A control box that rides on a robot's carriage has a service opening in its 2 mm steel side wall. It needs a cover that comes off for access to mains-powered electronics, perhaps twice a year.

From the opening's lower corner:

- Opening 385 mm wide and 210 mm high, corner radius 10 mm.
- Four M4 nuts are fixed in the wall, 9 mm outside the opening's upright edges, at heights of 15 and 190 mm.
- Flat wall continues for 23.5 mm at each side. The lid's edge is 22 mm above the opening, and a cable notch begins 29 mm below it.
- It must keep out fingers and dust, and be removable only with a tool.
- Exposed metal must be connected to earth. The cover's earth wire ends in an M4 ring lug inside the box, 20 mm in from the opening's right edge as seen from outside, and 115 mm above its lower edge.
- The carriage accelerates at up to 9 m/s². Make 200 a year.

An occasional service cover needs no hinge or latch, so this is a flat sheet held by four screws. It is 421 x 246 mm and laps the opening by 18 mm all round, which stays inside the flat wall and 4 mm below the lid's edge. There is no gasket, so keeping dust out rests on this lap and is to be tested.

I choose 1.5 mm DC01. The cover weighs about 1.2 kg, so 9 m/s² asks only 11 N of the screws. Steel also takes a welded earth stud, which an uncoated patch keeps in contact. The stud is M4 x 10, on the inner face where the lug lies; it is a separate piece, so the program leaves it out.

The four 4.5 mm holes match the nuts and lie 9 mm from the cover's upright edges. Corners have 6 mm radii so that they don't catch a hand.

The outline and holes come off the laser in one operation with no bends. After that the edges are brushed, the stud is welded on and the sheet is powder-coated.

The part in CadQuery (millimetres):

```python
"""Box door. The wall's outer face is at x = 0, and z is up; seen from outside, the opening's lower left corner is at y = -80, z = 35."""

import itertools
import cadquery as cq

CLEARANCE = {3: 3.2, 4: 4.5, 5: 5.5, 6: 6.6, 8: 9, 12: 13.5}
COVER_T = 1.5
DOOR_Y, DOOR_Z, DOOR_LAP = (-80, 305), (35, 245), 18  # a screwed service door in the right wall
DOOR_SCREWS = list(itertools.product((DOOR_Y[0] - DOOR_LAP / 2, DOOR_Y[1] + DOOR_LAP / 2), (50, 225)))

y, z = ((low - DOOR_LAP, high + DOOR_LAP) for low, high in (DOOR_Y, DOOR_Z))
result = (
    cq.Workplane("YZ")
    .center(sum(y) / 2, sum(z) / 2)
    .rect(y[1] - y[0], z[1] - z[0])
    .extrude(COVER_T)
    .edges("|X")
    .fillet(6)
    .faces(">X")
    .workplane(origin=(0, 0, 0))
    .pushPoints(DOOR_SCREWS)
    .hole(CLEARANCE[4])
)
```
